Under the wire drum of a cutting machine a sheet tray travels 75 mm each way with the drum's carriage, above the guide rails, and water-based coolant splashes all round it. Sixty aprons a year are wanted to hang from the tray's edge and keep the spray out from beneath. Taking the tray's underside as zero height and the drum's centre as x = y = 0, the tray spans x = ±405 mm and y = -143 to +125 mm with 16 mm corner radii; along y = +125 mm it already has its own flange, from x = -354.8 to +354.8 mm and 58.5 mm deep, so only the rest of the edge is open. Screw heads on a bracket below the tray reach out to y = -133 mm.

What is missing is a skirt round three sides and two rear corners of the tray. Flanges folded from the tray itself would meet in square corners, and these corners are round. So I make the skirt as a separate strip, bent and welded under the tray.

It is 1.5 mm DC01 sheet, laser cut, bent and powder coated after welding. One piece about 1.41 m long takes four bends of 16 mm outside radius, which follow the tray's corners, so no corner has a seam for coolant to enter.

At the rear each end returns 50 mm and stops 0.2 mm from the tray's own flange, a gap that the weld closes. Past the bend, 34 mm of each return is straight.

The strip is 58.5 mm deep, so its lower edge runs on level with that flange. Its inner face along the front lies at y = -141.5 mm, 8.5 mm clear of the screw heads.

The part in CadQuery (millimetres):

```python
"""Tray apron. Heights are from the floor: the tray's underside lies at z = 884.5."""

import cadquery as cq

SHEET = 1.5  # thickness
TRAY_L, TRAY_Y, TRAY_Z, TRAY_R = 810, (-143, 125), (826, 886), 16
APRON_RETURN = 50

front, back = TRAY_Y
width, height = back - front, TRAY_Z[1] - SHEET - TRAY_Z[0]
plan = cq.Workplane("XY", origin=(0, (front + back) / 2, TRAY_Z[0]))

inside = (
    plan.rect(TRAY_L - 2 * SHEET, width - 2 * SHEET)
    .extrude(height)
    .edges("|Z")
    .fillet(TRAY_R - SHEET)
)

# open at the back, between the two returns
opening = (
    cq.Workplane("XY", origin=(0, back, TRAY_Z[0]))
    .rect(TRAY_L - 2 * APRON_RETURN, 4 * SHEET)
    .extrude(height)
)

apron = (
    plan.rect(TRAY_L, width)
    .extrude(height)
    .edges("|Z")
    .fillet(TRAY_R)
    .cut(inside)
    .cut(opening)
)

result = apron
```
